- Carries the wheel driver (0.43 kg) and the computer (0.65 kg) of a care robot, 190 mm above the floor. The robot's centre of mass is at about 280 mm, so weight down here helps it to stand.
- Datum: midway between the wheels.
- Four supports with M5 threads: 100 mm ahead, 92 to either side; 95 behind, 108 to either side.
- Four 20 × 20 mm frame posts pass through: 65 ahead and behind, 80 to either side.
- Driver feet: 70 × 140 mm, centred 132 ahead. Computer feet: 70 × 128 mm, centred on the datum. Both take M4 screws from above.
- Cables rise at 102 to either side, and at 69 ahead in the middle.
- Battery strap screws lie below, 95 behind and 80 to either side; a driver must reach them.
- The battery's plug, 186 behind, stays open to the hand.
- Knocks to 3 g; 150 a year.

A flat sheet is enough, because everything stands on top and the supports are close to the loads. Steel suits it better than aluminium here: its 1.3 kg lies below the robot's centre of mass, and plain sheet is cheap. It is laser cut from 2 mm and painted black.

It measures 336 × 260 mm and ends 150 mm behind the datum, short of the battery's plug. The wheel driver's centre lies 32 mm ahead of the front supports. At 3 g, with the sheet's own weight, this bends it to about 5 MPa.

The post openings are 22 mm square, 1 mm clear all round, so the deck rests on its supports only. Eight M4 nuts are pressed in from below, so both units screw on from above. Three 20 mm holes take cable grommets, and two 9 mm holes let a driver down to the strap screws.

The model, in FreeCAD:

```python
"""Deck."""

import FreeCAD as App
import Part
from FreeCAD import Vector

SIDES = (-1, 1)  # left, right
FRONT, REAR = -1, 1
CLEAR = {2: 2.4, 3: 3.4, 4: 4.5, 5: 5.5, 6: 6.6}  # ISO 273 medium holes
CLINCH = {3: (4.2, 6.3, 1.5), 4: (5.4, 7.9, 2)}  # self-clinching nuts and standoffs: hole, body, height
STRAP_X = 95
STRAP_Y = 80
POST, POST_X, POST_Y = 20, 65, 80
POSTS = [(a * POST_X, s * POST_Y) for a in (FRONT, REAR) for s in SIDES]
DECK_T = 2
DECK_X = (-186, 150)
DECK_W = 260
DECK_SPACERS = [(x, s * y) for x, y in ((-100, 92), (95, 108)) for s in SIDES]
GROMMET_HOLE = 20
DECK_GROMMETS, DECK_PLAY = [(0, -102), (0, 102), (-69, 0)], 1
DRIVER_X, DRIVER_BOLTS, COMPUTER_BOLTS = -132, (70, 140), (70, 128)


def grid(dx, dy, x=0, y=0):
    return [(x + a * dx / 2, y + b * dy / 2) for a in SIDES for b in SIDES]


def circles(points, d):
    return [Part.makeCylinder(d / 2, DECK_T + 2, Vector(x, y, -1)) for x, y in points]


STRAP_HOLES = [(STRAP_X, s * STRAP_Y) for s in SIDES]
DRIVER_HOLES, COMPUTER_HOLES = grid(*DRIVER_BOLTS, DRIVER_X), grid(*COMPUTER_BOLTS)

deck = Part.makeBox(DECK_X[1] - DECK_X[0], DECK_W, DECK_T, Vector(DECK_X[0], -DECK_W / 2, 0))
deck = deck.makeFillet(25, [e for e in deck.Edges if abs(e.BoundBox.ZLength - DECK_T) < 0.01])

post_hole = POST + 2 * DECK_PLAY
holes = [
    Part.makeBox(post_hole, post_hole, DECK_T + 2, Vector(x - post_hole / 2, y - post_hole / 2, -1))
    for x, y in POSTS
]
holes += circles(DECK_SPACERS, CLEAR[5])
holes += circles(DECK_GROMMETS, GROMMET_HOLE)
holes += circles(STRAP_HOLES, 9)  # key holes over the battery strap's screws
holes += circles(DRIVER_HOLES + COMPUTER_HOLES, CLINCH[4][0])

result = deck.cut(holes)
Part.show(result)
```
